- Carries one motor at the end of a drone's arm.
- Datum: centre of the motor's seat, z up, arm toward -x.
- Motor: flat base, 68 mm across, four M4 threads on 30 x 30 mm, screwed from below. It needs centring and cooling air. A turning screw head, 7.6 mm across, reaches 1.7 mm below the seat.
- Arm: square tube, 20 mm outside and 18 inside, its top level with the seat and its end at x = -38. 
- Brace: 16 mm bar with its axis 9 mm below the seat, arriving 128.4° from +x, on one side or the other depending on the corner. At 37.5 mm from the motor's axis it steps down to an 8 mm tongue, which lies flat under two diagonal motor screws, from 5 to 13 mm below the seat.
- An accessory, such as a lamp, should find an M3 hole on either side of the arm.
- Loads: 96 N up and 2.6 N m in flight; about 110 N down in a hard landing.
- Outdoors; 4,000 a year, at low cost.

At 4,000 a year a die casting in A380 pays, and only the seat and holes need machining. The mount is therefore a cup that opens downward, so one core forms its inside. It is 72 mm across near the seat and 74 at the bottom, with 3° of draft, 1.6 mm walls and a 3 mm deck.

A rim 1.2 mm high centres the motor with 0.3 mm of play. Four bosses thicken the deck to 5 mm under the screws and give the brace's tongue its flat face. A 14 mm hole clears the turning screw, and three openings let air through.

The spigot is bonded 30 mm deep in the tube, so the bending moment becomes a couple over its length. Two keels carry its side walls on under the deck. They start at x = -35, inside the cup's wall: from x = -34.4, their lower halves would stop up to 0.3 mm short of it, and no core can form so thin a slit. A notch on either side lets the brace in, so one casting serves every corner. Two ears, 4 mm thick, have the M3 holes.

The model, in FreeCAD:

```python
"""Motor mount. Die-cast; its origin is the middle of the motor's seat, and its spigot points along -X. A brace passes the notch on either side, so that it serves all four corners."""

import math
import FreeCAD as App
import Part
from FreeCAD import Vector

MOTOR_X, MOTOR_Y = 315, 250
ARM_L = math.hypot(MOTOR_X, MOTOR_Y)
ARM_ANGLE = math.degrees(math.atan2(MOTOR_Y, MOTOR_X))
ARM_W = 20
ARM_WALL = 1
ARM_PAD_T = 5  # from a motor's seat down to the heads of its screws
M3_CLEAR = 3.2
M4_CLEAR = 4.2
BOND_LINE = 0.1
MOTOR_PATTERN = 30  # four M4 on 30 x 30
ARM_PAD_D, CUP_DRAFT, CUP_WALL, CUP_DECK, CUP_RIM, CUP_PLAY = 72, 3, 1.6, 3, 1.2, 0.3  # a motor mount is a cup, open below; a low rim centres the motor
CUP_H = ARM_W - ARM_WALL - BOND_LINE
CUP_BOSS, CUP_R, KEEL_U = 10, 0.8, -19  # screw bosses, inside corners, and the end of the two keels
PAD_BORE, PAD_VENT = 14, (10.5, 32)  # room for the shaft's end screw, and air for the stator
NECK_L, SPIGOT_L, SPIGOT_DRAFT = 38, 30, 1.2  # from the motor's axis to the tube's end
ARM_TO = round(ARM_L - NECK_L)
LUG_AT, LUG_ANGLE, LUG_D, LUG_T = 41, 27, 10, 4  # an ear on either side of the arm, for a guard or a lamp
BRACE_D = 16
BASE_D = 68
UP = Vector(0, 0, 1)


def square(pitch):
    return [(i * pitch / 2, j * pitch / 2) for i in (-1, 1) for j in (-1, 1)]


def vent(radii, spoke, corner):
    """The plan of the opening on the X axis, between two of a wheel's four diagonal spokes."""
    near, far = radii[0] + corner, radii[1] - corner
    a, b = [45 - math.degrees(math.asin((spoke / 2 + corner) / r)) for r in (near, far)]
    near_x, near_y = near * math.cos(math.radians(a)), near * math.sin(math.radians(a))
    far_x, far_y = far * math.cos(math.radians(b)), far * math.sin(math.radians(b))
    return [
        (0, 0, radii[1], -b, b),
        (far_x, far_y, corner, b, 135),
        (near_x, near_y, corner, 135, 180 + a),
        (0, 0, radii[0], a, -a),
        (near_x, -near_y, corner, 180 - a, 225),
        (far_x, -far_y, corner, 225, 360 - b),
    ]


def slope(angle):
    return math.tan(math.radians(angle))


def outline(plan, z, inset=0):
    """The closed wire of a plan: arcs (x, y, radius, from, to), counterclockwise, with straight lines between them."""
    arcs = []
    for x, y, radius, start, end in plan:
        r = radius - inset if end > start else radius + inset
        angles = [math.radians(t) for t in (start, (start + end) / 2, end)]
        arcs.append([Vector(x + r * math.cos(t), y + r * math.sin(t), z) for t in angles])
    edges = []
    for i, points in enumerate(arcs):
        edges.append(Part.Arc(*points).toShape())
        following = arcs[(i + 1) % len(arcs)][0]
        if points[2].distanceToPoint(following) > 1e-6:
            edges.append(Part.makeLine(points[2], following))
    return Part.Wire(edges)


def round_top(lump, z, edge):
    return lump.makeFillet(edge, [e for e in lump.Edges if e.BoundBox.ZMin > z - 0.01])


def drafted(plan, z, height, draft, edge=0):
    """A plan at that level, raised with draft, and its top edge rounded."""
    top = outline(plan, z + height, height * slope(draft))
    lump = Part.makeLoft([outline(plan, z), top], True, True)
    return round_top(lump, z + height, edge) if edge else lump


def pad(u_from, u_to, width, radius):
    """A rounded rectangle on the X axis."""
    left, right, y = u_from + radius, u_to - radius, width / 2 - radius
    return [
        (right, y, radius, 0, 90),
        (left, y, radius, 90, 180),
        (left, -y, radius, 180, 270),
        (right, -y, radius, 270, 360),
    ]


def turned(shape, angle):
    return shape.rotated(Vector(0, 0, 0), UP, angle)


LUGS = [(-LUG_AT * math.cos(math.radians(LUG_ANGLE)), k * LUG_AT * math.sin(math.radians(LUG_ANGLE))) for k in (-1, 1)]
SPIGOT_W = ARM_W - 2 * ARM_WALL - 4 * BOND_LINE


def mount_body():
    """The outside of a motor mount: cup, neck, spigot and ears."""
    rim, seat, neck = ARM_PAD_D / 2, (BASE_D + CUP_PLAY) / 2, ARM_TO - ARM_L
    spigot = drafted(pad(neck - SPIGOT_L, neck + 4, SPIGOT_W, 3), -CUP_H, CUP_H - ARM_WALL - BOND_LINE, SPIGOT_DRAFT, 1.5)
    collar = drafted(pad(neck, -rim + 6, ARM_W + 1, 1.5), -CUP_H, CUP_H - BOND_LINE, SPIGOT_DRAFT, 1)
    cup = Part.makeCone(rim + CUP_H * slope(CUP_DRAFT), rim - CUP_RIM * slope(CUP_DRAFT), CUP_H + CUP_RIM, Vector(0, 0, -CUP_H))
    cup = cup.cut(Part.makeCylinder(seat, CUP_RIM + 1))
    ears = []
    for side in (-1, 1):
        ear = drafted(pad(rim - 6, LUG_AT + LUG_D / 2, LUG_D, LUG_D / 2 - 0.1), -CUP_H, LUG_T, CUP_DRAFT, 1)
        ears.append(turned(ear, 180 + side * LUG_ANGLE))
    return cup.multiFuse([collar, spigot] + ears).removeSplitter()


bore, neck, under = ARM_PAD_D / 2 + CUP_H * slope(CUP_DRAFT) - CUP_WALL, ARM_TO - ARM_L, CUP_H - CUP_DECK
mount = mount_body()
cup = Part.makeCone(bore, bore - under * slope(CUP_DRAFT), under, Vector(0, 0, -CUP_H))
mount = mount.cut(round_top(cup, -CUP_DECK, CUP_R))

keels = []
for side in (-1, 1):  # two keels carry the spigot's walls on under the deck; they start inside the cup's wall
    sections = []
    for z, end, thick in ((-CUP_DECK + 0.5, KEEL_U, 3), (2 - CUP_H, 4 - bore, CUP_WALL)):
        start, y = -ARM_PAD_D / 2 + 1, side * (SPIGOT_W - 3) / 2
        corners = [
            Vector(start, y - thick / 2, z),
            Vector(end, y - thick / 2, z),
            Vector(end, y + thick / 2, z),
            Vector(start, y + thick / 2, z),
        ]
        sections.append(Part.makePolygon(corners + corners[:1]))
    keels.append(Part.makeLoft(sections[::-1], True, True))
mount = mount.multiFuse(keels).removeSplitter()
mount = mount.cut(drafted(pad(neck - SPIGOT_L + 2, -bore - CUP_WALL, SPIGOT_W - 2 * CUP_WALL, 2), -CUP_H, under, CUP_DRAFT, CUP_R))

bosses = [
    Part.makeCone(CUP_BOSS / 2, CUP_BOSS / 2 + 0.3, ARM_PAD_T - CUP_DECK, Vector(x, y, -ARM_PAD_T))
    for x, y in square(MOTOR_PATTERN)
]
mount = mount.multiFuse(bosses).removeSplitter()

opening = drafted(vent(PAD_VENT, CUP_BOSS + 1, 3), -CUP_DECK, CUP_DECK, 2 * CUP_DRAFT)
cuts = [turned(opening, angle) for angle in (-90, 0, 90)]
cuts.append(Part.makeCone(PAD_BORE / 2, PAD_BORE / 2 - CUP_DECK * slope(2 * CUP_DRAFT), CUP_DECK, Vector(0, 0, -CUP_DECK)))
for side in (-1, 1):
    notch = drafted(pad(bore - 4, bore + 6, BRACE_D + 3, 1), -CUP_H, CUP_H - ARM_PAD_T + 0.5, CUP_DRAFT)
    cuts.append(turned(notch, side * (90 + ARM_ANGLE)))
for places, d in ((square(MOTOR_PATTERN), M4_CLEAR), (LUGS, M3_CLEAR)):
    for x, y in places:
        cuts.append(Part.makeCylinder(d / 2, CUP_H, Vector(x, y, -CUP_H)))
for tool in cuts:
    mount = mount.cut(tool)

result = mount.removeSplitter()
Part.show(result)
```
